Inside a clamped thyristor stack, a small sprung pin touches the gate in the middle of the chip. This part guides the pin, insulates it from the copper around it, and centres strap and pad. Datum: underside of the strap on the gate axis, z upward, mm.

- Chip surface at z = -1, under a disc with a 3.9 bore.
- Strap 2 thick: 3.9 bore, and a slot 3.1 wide from bore to edge, 9 from the axis.
- Pad above: hollow 3.8 diameter, closed at z = 4.1.
- Pin 1 diameter, 1.6 long under a head 2 x 0.3. On the head lie a soldered lug, 0.2 thick, with a tail 1 wide reaching 4.5 out, and a coil spring of 2 diameter.
- No clamp force may reach the part.
- Up to 125 °C.
- 40,000 needed a year.

At 125 °C with walls this thin, I mould it in PPS-GF40. The body is 3.7 mm in diameter. It runs from 0.1 mm above the chip to 0.2 mm below the pad's ceiling, so it locates its neighbours but is never squeezed.

A 2.2 mm bore guides head and spring, and a 1.3 mm hole lets the pin through. The bore's bottom lies 0.3 mm below the seated head, so the spring's force goes to the gate and not into the plastic.

A key 2.9 mm wide fills the strap's slot out to 6.5 mm and fixes the direction. The lug's tail lies in a channel 1.5 mm wide in this key, with 0.7 mm of plastic on each side and below. The channel is open at the top, so pin and lug drop in together and the mould needs no slides.

The model, in FreeCAD:

```python
"""Gate cup. Guides pin, lug and spring, and centres strap and pad on the chip. Its key lies on the cathode disc and shields the lug's tail."""

import FreeCAD as App
import Part
from FreeCAD import Vector

PLAY = 0.1
SEAT_PLAY = 0.2
LOOSE = 0.3
STRAP_T = 2
CATHODE_T = 1
BOSS_H = 2.1
GATE_BORE = 3.9
GATE_SLOT = 3.1
CUP_BORE = 2.2
CUP_FLOOR = 0.7
KEY_R = 6.5
CHANNEL_W = 1.5
PIN_D = 1

high = STRAP_T + BOSS_H - SEAT_PLAY
bottom = PLAY - CATHODE_T
key_w = GATE_SLOT - SEAT_PLAY

boss = Part.makeCylinder(GATE_BORE / 2 - PLAY, high - bottom, Vector(0, 0, bottom))
key = Part.makeBox(KEY_R, key_w, STRAP_T - SEAT_PLAY, Vector(0, -key_w / 2, 0))
part = boss.fuse(key).removeSplitter()

channel = Part.makeBox(KEY_R, CHANNEL_W, high, Vector(0, -CHANNEL_W / 2, CUP_FLOOR))
part = part.cut(channel)

bore = Part.makeCylinder(CUP_BORE / 2, high, Vector(0, 0, LOOSE))
pin_hole = Part.makeCylinder((PIN_D + LOOSE) / 2, high - bottom + 2, Vector(0, 0, bottom - 1))
part = part.cut(bore).cut(pin_hole)

result = part.removeSplitter()
Part.show(result)
```
